- Yearly need: 500.
- This tube holds two beds of getter pellets inside a heated gas vessel. Gas rises outside it, turns at the top and comes down through the beds.
- Datum: a 40 mm shoulder on the vessel's 316L base, with a spigot 38.1 mm in diameter and 4 mm high. 
- Heights above the shoulder: cool bed 4 to 30 mm, ceramic diverter 30 to 60, hot bed 60 to 110, screen 110 to 111. The cap's underside is at 133.
- The diverter measures 37.3 mm over its ribs, the screen 37.2 mm. The screen slides up to 5 mm either way as the bed settles or swells, and must stay guided.
- The surrounding tube has a 43 mm bore; the gas needs a 1.5 mm gap.
- Hot bed about 380 C, cool bed about 150 C, with some 115 K across the diverter. 
- Pressure is nearly equal inside and out.

With almost no pressure across it, this tube is sized by what slides inside and flows outside. Stock 40 x 1 mm tube leaves the 1.5 mm gas gap in the 43 mm bore. Its own 38 mm bore gives the diverter and screen 0.35 and 0.4 mm a side.

The thin wall also limits the heat that reaches the cool bed. Past the diverter it conducts about 18 W/mK × 122 mm² × 115 K / 30 mm = 8.4 W.

At 121 mm long, it stops 12 mm short of the cap. There the gas turns, and the free end can grow. The screen's top reaches 116 mm at most, just below the wider bore that begins at 116.5 mm.

316L stands the heat and welds to the base. The tube is sawn and faced, then bored to 38.2 mm for 4.5 mm at each end. That gives 0.1 mm of play on the spigot, and either end may go down.

The part in CadQuery (millimetres):

```python
"""Inner tube."""

import cadquery as cq

INNER_D = 40
INNER_WALL = 1
INNER_L = 121
SEAT_CUT, SEAT_L = 0.2, 4.5  # both ends are bored so much wider, and so deep, so that either fits the base's spigot

bore, seat = INNER_D - 2 * INNER_WALL, INNER_D - 2 * INNER_WALL + SEAT_CUT

result = (
    cq.Workplane("XY")
    .circle(INNER_D / 2)
    .circle(bore / 2)
    .extrude(INNER_L)
    .cut(cq.Workplane("XY").circle(seat / 2).extrude(SEAT_L))
    .cut(cq.Workplane("XY", origin=(0, 0, INNER_L - SEAT_L)).circle(seat / 2).extrude(SEAT_L))
)
```
